Needed: a fixed anchor for the upper end of an energy chain that hangs in a U beside a lifting column, inside a closed cabinet. 100 a year.

Datum: the column's axis at floor level.
- The column's outer tube has a flat face at x = −81.5 mm, from y = −65.5 to 65.5. Its 5 mm aluminium wall has four M5 threads, at y = 22 and 56, z = 655 and 685.
- Another tube slides close behind that wall, so M5 × 8 button screws may not come through it.
- The chain's end is an M25 gland with a 12 mm thread and a 5 mm nut. It hangs at x = −180, y = 110, with its upper shoulder at z = 705.
- The cabinet's side wall is at y = 137 and its roof at z = 757. Cables bend away above the gland.
- Pull: 50 N at most.
- Dry air, out of sight.

The chain hangs about 98 mm out from the tube's face and well to one side of its screws. An angle folded once from sheet reaches it: one leg on the tube, the other level under the roof. Galvanised sheet needs no paint inside a cabinet.

The sheet is 3 mm thick. An M5 × 8 screw then leaves 5 mm in the wall and ends flush, clear of the sliding tube. The bracket is 121 mm wide at the fold, but the tube's flat backs it only from y = 10 to 65.5, and there its upper screw holes leave 44.5 mm of metal. If that part takes the whole load, 50 N bends it with 50 × 98.5 / (44.5 × 3² / 6) = 74 MPa, about half of the 140 MPa at which soft galvanised sheet yields.

The upright leg runs from z = 643 to the fold and covers all four screws. The level leg tapers towards the chain and has 18 mm corners. It ends at y = 131, 6 mm short of the cabinet's wall. The gland's hole is 25.5 mm, and the top face at z = 708 leaves the cables 49 mm below the roof.

The model, in CadQuery:

```python
"""Chain bracket. On the outer tube, for the energy chain's fixed end."""

import cadquery as cq

CHAIN_FIXED_AT = (-180, 110, 705)
CHAIN_END_THREAD = 25
CHAIN_BRACKET_T = 3
CHAIN_BRACKET_SCREWS = [(y, z) for y in (22, 56) for z in (655, 685)]
TUBE_SIDES = (163, 146, 129)
CLEARANCE = {3: 3.4, 4: 4.5, 5: 5.5, 6: 6.6, 8: 9, 10: 11, 12: 13.5}

(x, y, z), t, face = CHAIN_FIXED_AT, CHAIN_BRACKET_T, -TUBE_SIDES[0] / 2

# The bent sheet: up the tube, then out under the chain's end
bracket = (
    cq.Workplane("XZ")
    .polyline([
        (face, z - 62),
        (face, z + t),
        (x - 21, z + t),
        (x - 21, z),
        (face - t, z),
        (face - t, z - 62),
    ])
    .close()
    .extrude(-(y + 21))
    .edges(cq.selectors.NearestToPointSelector((face - t, (y + 21) / 2, z)))
    .fillet(t)
    .edges(cq.selectors.NearestToPointSelector((face, (y + 21) / 2, z + t)))
    .fillet(2 * t)
)

# Its outline from above
plan = (
    cq.Workplane("XY")
    .polyline([(face, 10), (face, y + 21), (x - 21, y + 21), (x - 21, y - 14), (face - 14, 10)])
    .close()
    .extrude(z + t)
    .edges("|Z and <X")
    .fillet(18)
)

screw_holes = (
    cq.Workplane("YZ", origin=(face, 0, 0))
    .pushPoints(CHAIN_BRACKET_SCREWS)
    .circle(CLEARANCE[5] / 2)
    .extrude(-t)
)
chain_hole = cq.Workplane("XY", origin=CHAIN_FIXED_AT).circle((CHAIN_END_THREAD + 0.5) / 2).extrude(t)

result = bracket.intersect(plan).cut(screw_holes).cut(chain_hole)
```
